- Job: the C-shaped body of a hand pipe cutter. It guides a slide and holds the tube against its thrust.
- Datum: slide axis x = 0, rear end y = 0, wheel plane z = 0.
- Slide: 18 mm wide, x = -6 to 7. Its wheel (30 mm) and wheel pin (z = -12 to 10) retract to y = 79.
- Return spring, 10.5 mm across, at x = 12.5; its M3 cap screw at y = 5.5.
- Block over the slide: 20 mm wide, x = -18.1 to -6.1, y = 1 to 55.5. Dowels 4 m6 x 32 at (-11, 24) and (-11, 50.5); the first takes 2 kN rearward.
- Rollers, 25 mm long, on dowels 4 m6 x 40: 22 mm at (±26.5, 194), 14.5 mm at (±7.5, 203.5). Up to 1.8 kN each.
- Tube of 10 to 90 mm enters from -x; the largest centres at y = 145.
- Room: 120 mm in x, 50 mm in z. Mass: 0.65 kg at most.
- Wet sites. 4,000 a year.

The tube pushes the hook away from the slide, so the back works in bending. The throat wall stands at x = 47, 2 mm clear of the 90 mm tube, and the spine behind it is 17 mm deep and 38 mm thick. At 2 kN it sees about 72 MPa.

The mass limit points to aluminium. A356 in the T6 temper yields near 210 MPa. Gravity die casting gives metal sound enough for that treatment and asks for 2° of draft, with a sand core for the 26 mm roller pocket. Each side thickens by 1.4° toward the hook, which leaves about 7 mm of wall at the roller dowels.

The channel is milled in steps: 18.1 mm for the slide, 20.1 mm for the block, which rests on the ledges between them, and an 11.5 mm groove for spring and wheel. From y = 69 it widens to 25 mm so that the wheel pin can retract.

Dowel holes are reamed to 3.99 mm for a press fit. The spring's screw is sunk in the underside. Powder coat keeps off the wet.

The part in FreeCAD (millimetres):

```python
"""Frame."""

import math
import FreeCAD as App
import Part
from FreeCAD import Vector


def tan(degrees):
    return math.tan(math.radians(degrees))


CHEEK_X, BACK_X, SPINE_X, THROAT_X, TIP_X = -20, 20.5, 64, 47, -39.5
FRAME_OUTLINE = [(BACK_X, 0, 0), (BACK_X, 57, 20), (SPINE_X, 104, 25), (SPINE_X, 184, 25), (39, 211.5, 45), (-4, 223.5, 70), (TIP_X, 211, 0),
                 (TIP_X, 187.5, 8), (-30, 179.5, 8), (0, 204, 14.5), (THROAT_X, 166.5, 30), (THROAT_X, 125, 35), (CHEEK_X, 59, 3), (CHEEK_X, 0, 2.5)]
FRAME_HALF = 15.5  # half the thickness at the rear end
FRAME_TAPER = 1.4  # each side thickens toward the hook
FRAME_DRAFT = 2
BACK_R, EDGE_R = 5, 1.5
PANEL, PANEL_DEEP = [(-3, 6, 2), (12, 6, 2), (12, 61, 4), (-3, 61, 4)], 0.5  # sunk name panel
POCKET = [(-50, 201.5, 0), (-1, 214.5, 40), (32, 206, 13), (47, 196, 11), (24, 166.5, 0), (-50, 166.5, 0)]
POCKET_W, POCKET_R = 26, 1.5
CHANNEL_END = 105  # the guide channel runs out into the throat
RELIEF_Y, RELIEF_W, RELIEF_R = 69, 25, 6.2  # room for the wheel pin when open
GROOVE_Y, GROOVE_W, GROOVE_X, GROOVE_R = 2, 11.5, 18, 4.2  # room for the return spring and the wheel
PLAY = 0.1  # of bar and block in the channel
TIGHT = 0.01
DOWEL_D = 4
LARGE_AT = [(side * 26.5, 194) for side in (-1, 1)]
SMALL_AT = [(side * 7.5, 203.5) for side in (-1, 1)]
BAR_W = 18
BAR_FLOOR = 7
BAR_TOP = -6
SMALL_PIN_D = 3
BLOCK_W = 20
BLOCK_UNDER = BAR_TOP - PLAY
PIVOT, FRONT_PIN = (-11, 24), (-11, 50.5)
RETURN_X = 12.5
FRAME_ANCHOR_Y, FRAME_ANCHOR_Z, ANCHOR_BORE = 5.5, -11.5, 6  # an M3 screw, sunk in the underside


def outline(corners, z=0, inset=0):
    """A face from corners (x, y, radius)."""
    points = [Vector(x, y, z) for x, y, _ in corners]
    bends = []
    for i, (_, _, radius) in enumerate(corners):
        before = (points[i] - points[i - 1]).normalize()
        after = (points[(i + 1) % len(points)] - points[i]).normalize()
        half = before.getAngle(after) / 2
        turn = 1 if before.cross(after).z > 0 else -1
        left = Vector(0, 0, 1).cross(before + after).normalize()
        corner = points[i] + left * (inset / math.cos(half))
        if radius:
            radius -= turn * inset  # inset arcs keep their centres
        reach = radius * math.tan(half)
        middle = corner + left * (turn * radius * (1 / math.cos(half) - 1))
        bends.append((radius, corner - before * reach, middle, corner + after * reach))
    edges = []
    for i, (radius, start, middle, end) in enumerate(bends):
        edges.append(Part.LineSegment(bends[i - 1][3], start).toShape())
        if radius:
            edges.append(Part.Arc(start, middle, end).toShape())
    return Part.Face(Part.Wire(edges))


def drafted(corners, height, draft):
    """A solid on an outline, narrowing upward by the draft angle."""
    bottom = outline(corners)
    top = outline(corners, height, height * tan(draft))
    return Part.makeLoft([bottom.OuterWire, top.OuterWire], True, True)


def slab(x0, x1, y0, y1, width, radius=0):
    """A box about z = 0, with the corners that an end mill along X leaves."""
    box = Part.makeBox(x1 - x0, y1 - y0, width, Vector(x0, y0, -width / 2))
    if radius:
        box = box.makeFillet(radius, [edge for edge in box.Edges if edge.BoundBox.XLength > 1])
    return box


def frame_casting():
    side = App.Placement(Vector(0, 0, FRAME_HALF), App.Rotation(Vector(1, 0, 0), FRAME_TAPER))
    normal = side.Rotation.multVec(Vector(0, 0, 1))

    def side_edges(shape):
        for face in shape.Faces:
            if isinstance(face.Surface, Part.Plane) and face.normalAt(0, 0).getAngle(normal) < 1e-4:
                return face.Edges

    def middle_x(edge):
        return edge.CenterOfMass.x

    panel = drafted(PANEL, 2 * PANEL_DEEP, -30)
    panel.Placement = side * App.Placement(Vector(0, 0, -PANEL_DEEP), App.Rotation())
    above = Part.makeBox(600, 600, 2 * FRAME_HALF, Vector(-300, -300, 0))
    above.Placement = side
    casting = drafted(FRAME_OUTLINE, 2 * FRAME_HALF, FRAME_DRAFT).cut(above)
    for end, radius in ((max, BACK_R), (min, EDGE_R)):  # along the back, then round the throat
        casting = casting.makeFillet(radius, [end(side_edges(casting), key=middle_x)])
    casting = casting.cut(panel)
    return casting.fuse(casting.mirror(Vector(0, 0, 0), Vector(0, 0, 1))).removeSplitter()


def roller_pocket():
    pocket = outline(POCKET, -POCKET_W / 2).extrude(Vector(0, 0, POCKET_W))
    return pocket.makeFillet(POCKET_R, [edge for edge in pocket.Edges if edge.BoundBox.ZLength < 1])


over = CHEEK_X - 1
dowel_holes = [
    Part.makeCylinder((DOWEL_D - TIGHT) / 2, 4 * FRAME_HALF, Vector(x, y, -2 * FRAME_HALF))
    for x, y in [*LARGE_AT, *SMALL_AT, PIVOT, FRONT_PIN]
]
anchor = Vector(RETURN_X, FRAME_ANCHOR_Y, FRAME_ANCHOR_Z)

frame = frame_casting()
for tool in (
    roller_pocket(),
    slab(over, BAR_FLOOR, -1, CHANNEL_END, BAR_W + PLAY),
    slab(over, BLOCK_UNDER, -1, CHANNEL_END, BLOCK_W + PLAY),  # ledges for the block
    slab(over, BAR_FLOOR, RELIEF_Y, CHANNEL_END, RELIEF_W, RELIEF_R),
    slab(over, GROOVE_X, GROOVE_Y, CHANNEL_END, GROOVE_W, GROOVE_R),
    *dowel_holes,
    Part.makeCylinder(SMALL_PIN_D / 2, -FRAME_ANCHOR_Z, anchor),
    Part.makeCylinder(ANCHOR_BORE / 2, FRAME_HALF, anchor, Vector(0, 0, -1)),
):
    frame = frame.cut(tool)

result = frame.removeSplitter()
Part.show(result)
```
